Under the cutting bed of a 100 W CO2 laser we need a floor section that lets air through. It spreads suction evenly over a 1600 mm width, and the spent beam lands on it. The cloth's weight rests on slats above, not on this part.

Take the section's centre as datum, with x across the machine. Two steel members, 60 mm wide, run across at y = ±290 mm and carry it. On each lies a bar 20 mm wide and 4 mm thick. The slats rest on these bars; they run along y, 3 mm thick and 83 mm apart, the nearest at x = ±41.5 mm. The frame's sides are at x = ±870 mm. The members have M4 threads at x = ±750, y = ±270 mm. Below there is 80 mm of free height.

Smoke, lint and hot specks are normal. Six per machine, so 720 a year.

Paint would burn where the beam lands, so the section is anodised aluminium, which also spreads the heat. I use 5052 sheet, 1.5 mm thick. It fits in the 4 mm under the slats and may hang a little between the members.

At 1736 x 556 mm it leaves 2 mm to the frame's sides and to the bars, and lies 18 mm deep on each member.

Air passes through 95 holes of 25 mm, in 19 columns and 5 rows. The columns are 83 mm apart and lie midway between slats, so no slat covers a hole. Rows are 110 mm apart.

At 720 a year with one repeated hole, punching a sheared blank suits better than cutting each circle. The four screw holes are 5.5 mm for M4, so the sheet can shift as it warms.

CAD program (build123d, mm):

```python
"""Support plate."""

from build123d import *

BOTH = (1, -1)  # right, left
CLEAR = {3: 3.4, 4: 4.5, 5: 5.5, 6: 6.6, 8: 9, 12: 13.5, 16: 17.5}
INNER = 870  # inner face of a side frame
BELT_BAYS = 20
BELT_BAY = 83
TIE_BAR = (20, 4)
BED_PITCH = 580
SUPPORT, SUPPORT_SCREWS = (2 * INNER - 4, BED_PITCH - TIE_BAR[0] - 4, 1.5), (1500, 540)  # unpainted, since the spent beam lands on them
SUCTION_D, SUCTION_GRID, SUCTION_PITCH = 25, (BELT_BAYS - 1, 5), (BELT_BAY, 110)  # midway between the slats


def grid(pitch_x, pitch_y):
    return [(sx * pitch_x / 2, sy * pitch_y / 2) for sx in BOTH for sy in BOTH]


with BuildPart() as plate:
    with BuildSketch():
        Rectangle(*SUPPORT[:2])
        with GridLocations(*SUCTION_PITCH, *SUCTION_GRID):
            Circle(SUCTION_D / 2, mode=Mode.SUBTRACT)
        with Locations(*grid(*SUPPORT_SCREWS)):
            Circle(CLEAR[5] / 2, mode=Mode.SUBTRACT)
    extrude(amount=SUPPORT[2])

result = plate.part
```
